A small camera cradle tilts between two uprights on a platform, in dry air behind a dome. This upright holds the port bearing and the tilt motor. Two a year.

Heights are from the tilt axis; sideways distances from the cradle's middle.
- Platform top: 70 mm below. Its two holes for M4 × 16 countersunk screws are 48 mm to port, one 6.5 mm behind the axis and one 38 mm ahead. The platform is 8 mm thick.
- Bearing: 6 × 13 × 5 mm, its inboard face at 44 mm.
- Wheel on the cradle: 60 teeth, module 1, from 31 to 35 mm.
- Gearmotor: 25 mm can, 7 mm pilot, two M3 holes 17 mm apart. Its 20-tooth pinion stands 10 to 16 mm in front of its face.
- Loads: 60 N at the teeth, 24 N from the cameras.

The gears must mesh without adjustment.

Loads are small; position is what counts. The outline is laser-cut from 8 mm 6061 plate. The bearing seat and the motor's pilot hole are then cut in one set-up, so their 40 mm centre distance, (20 + 60) / 2, needs no adjusting. The foot is laser-cut 1 mm long and milled square in the same set-up, 70 mm below the axis: an edge 0.1 mm out of square over its 8 mm width would lean the bearing by 0.9 mm.

The motor stands 32 mm ahead of the axis and 24 below it, on a shoulder that widens the foot to 60 mm. That foot covers both platform screws, which enter M4 threads in its lower edge.

A 26 mm recess, 5 mm deep, lets the motor in from outboard and leaves a 3 mm seat. The pinion then spans 31 to 37 mm and covers the wheel. On the plate's outer face the motor would hold it at 36 to 42 mm, and the teeth would miss.

The bearing presses in from inboard against a shoulder with a 10.5 mm opening, which touches only the outer ring.

The part in CadQuery (millimetres):

```python
"""Port upright. The origin is on the tilt axis, in the inboard face, 44 mm to port of the cradle's middle.
x points aft, y up and z outboard."""

import math
import cadquery as cq


def sin(degrees):
    return math.sin(math.radians(degrees))


def cos(degrees):
    return math.cos(math.radians(degrees))


COARSE = {3: 0.5, 4: 0.7, 5: 0.8, 6: 1, 8: 1.25, 10: 1.5}
CLEAR = {3: 3.4, 4: 4.5, 5: 5.5, 6: 6.6, 8: 9}
SIDES = (-1, 1)  # below and above the motor's shaft
B686 = (6, 13, 5)
SEAT_686 = B686[1] - 0.006  # K7 bore
TILT_Z = 12
MODULE = 1
PINION_TEETH = 20
TILT_TEETH = 60
TILT_CENTRES = MODULE * (PINION_TEETH + TILT_TEETH) / 2
TILT_MOTOR_ANGLE = 217
MOTOR_R = 12.5
FACE_PILOT_D = 7
FACE_SCREW_R = 8.5
PLATFORM_TOP = -58
UPRIGHT_T = 8
UPRIGHT_R = 12
FOOT_Y = ((-6.5, 6.5), (-38, 6.5))
TILT_MOTOR = (TILT_CENTRES * cos(TILT_MOTOR_ANGLE), TILT_CENTRES * sin(TILT_MOTOR_ANGLE))  # from the tilt axis
UPRIGHT_H, MOTOR_SEAT_T, MOTOR_BOSS_R, TRUNNION_WAY_D = TILT_Z - PLATFORM_TOP, 3, 16, 10.5


def tapped_room(size, thread):
    """Tapped over the length thread, and drilled three pitches deeper, up from y = 0."""
    pitch = COARSE[size]
    d = round((size - pitch) * 20) / 20
    depth = thread + 3 * pitch
    return (
        cq.Workplane("XY")
        .polyline([(0, 0), (size / 2, 0), (size / 2, thread), (d / 2, thread), (d / 2, depth), (0, depth + 0.3 * d)])
        .close()
        .revolve(360, (0, 0, 0), (0, 1, 0))
    )


def port_upright_plate():
    """The outline, round over the bearing, with a shoulder forward that carries the tilt motor."""
    x, y = TILT_MOTOR
    slope = TILT_MOTOR_ANGLE - 180 + math.degrees(math.acos((MOTOR_BOSS_R - UPRIGHT_R) / TILT_CENTRES))

    def on_top(angle):
        return (UPRIGHT_R * cos(angle), UPRIGHT_R * sin(angle))

    def on_boss(angle):
        return (x + MOTOR_BOSS_R * cos(angle), y + MOTOR_BOSS_R * sin(angle))

    return (
        cq.Workplane("XY")
        .moveTo(x - MOTOR_BOSS_R, y)
        .lineTo(x - MOTOR_BOSS_R, -UPRIGHT_H)
        .lineTo(UPRIGHT_R, -UPRIGHT_H)
        .lineTo(UPRIGHT_R, 0)
        .threePointArc(on_top(slope / 2), on_top(slope))
        .lineTo(*on_boss(slope))
        .threePointArc(on_boss((slope + 180) / 2), (x - MOTOR_BOSS_R, y))
        .close()
        .extrude(UPRIGHT_T)
    )


def bearing_seat():
    """The seat of a 686 bearing in an upright's inner face, z = 0, with its lead-in."""
    seat = SEAT_686 / 2
    return (
        cq.Workplane("XZ")
        .polyline([
            (0, 0), (seat + 0.3, 0), (seat, 0.3), (seat, B686[2]),
            (TRUNNION_WAY_D / 2, B686[2]), (TRUNNION_WAY_D / 2, UPRIGHT_T), (0, UPRIGHT_T),
        ])
        .close()
        .revolve(360, (0, 0, 0), (0, 1, 0))
    )


upright = (
    port_upright_plate()
    .cut(bearing_seat())
    .faces(">Z")
    .workplane(origin=(*TILT_MOTOR, UPRIGHT_T))
    .cboreHole(FACE_PILOT_D + 0.1, 2 * (MOTOR_R + 0.5), UPRIGHT_T - MOTOR_SEAT_T)
    .pushPoints([(0, s * FACE_SCREW_R) for s in SIDES])
    .hole(CLEAR[3])
)
for foot in FOOT_Y[1]:
    upright = upright.cut(tapped_room(4, 9.5).translate((foot, -UPRIGHT_H, UPRIGHT_T / 2)))

result = upright
```
